This pipe leads disinfectant from the filler neck in the robot's deck down into the tank. Take the outside of the tank's roof as zero, with heights upward.

- The neck has a socket of 32.3 mm bore. Its mouth is at 192.3 mm and its floor at 206.3 mm, where a 28 mm throat begins.
- The tank's roof is 4 mm thick and has a soft grommet for a 32 mm pipe. The grommet's lower lip reaches down to -7 mm.
- Pipe and neck are joined first, then pushed down blind through the deck into the grommet.

The tank's only vent is a pipe with its foot at -14 mm. When the tank is full this vent closes, and the liquid must back up in the fill pipe while some air is left under the roof. The liquid is dilute peroxide or hypochlorous acid, poured from a jug. We make 200 robots a year.

Socket and grommet call for a 32 mm pipe. I take PVC tube with a 2 mm wall: it cements into the neck, stands the liquid, and its 28 mm bore runs on from the throat without a step.

Its foot and the vent's set the full level, since air leaves the tank until both are covered. I put it at -14 mm, level with the vent's, which is 10 mm under the roof's inner face, so a cushion of air remains when the liquid backs up. The pipe is then 206.3 + 14 = 220.3 mm long.

Because it goes in blind, a square edge could catch the grommet and push it into the tank. The foot is therefore turned to a nose, 1 mm smaller in radius over 2.5 mm. Above the nose, 4.5 mm of full diameter still stands below the grommet's lip, so the seal always grips the cylinder.

CAD program (build123d, mm):

```python
"""Fill pipe. Its origin is at its foot, 14 mm below the outside of the tank's roof; DECK_Z and TANK_SHELF_Z count from the floor."""

from functools import cache
from build123d import *

DECK_Z = 750
DECK_SEAL_FITTED = 0.7
DECK_TOP = DECK_Z + DECK_SEAL_FITTED
FILLER_DEEP = 45
TANK_SHELF_Z = 335
TANK_H = 174
DRIP_T = 2.4
MAT_T = 2
TANK_Z = TANK_SHELF_Z + DRIP_T + MAT_T
TANK_TOP = TANK_Z + TANK_H
FILL_D = 32
FILL_WALL = 2
FILL_SOCKET = 14
PIPE_DIP = 14
PIPE_LEAD_IN = (1, 2.5)


def turned(*profile):
    """A solid of revolution about z, from corners (radius, z)."""
    with BuildPart() as part:
        with BuildSketch(Plane.XZ):
            Polygon(*profile, align=None)
        revolve(axis=Axis.Z)
    return part.part


PIPE_FOOT = TANK_TOP - PIPE_DIP
FILL_L = DECK_TOP - FILLER_DEEP + FILL_SOCKET - PIPE_FOOT


def pipe_nose(d):
    """The taper that leads a pipe into its grommet."""
    return [(d / 2 - PIPE_LEAD_IN[0], 0), (d / 2, PIPE_LEAD_IN[1])]


@cache
def make_fill_pipe():
    inside = FILL_D / 2 - FILL_WALL
    return turned((inside, 0), *pipe_nose(FILL_D), (FILL_D / 2, FILL_L), (inside, FILL_L))


result = make_fill_pipe()
```
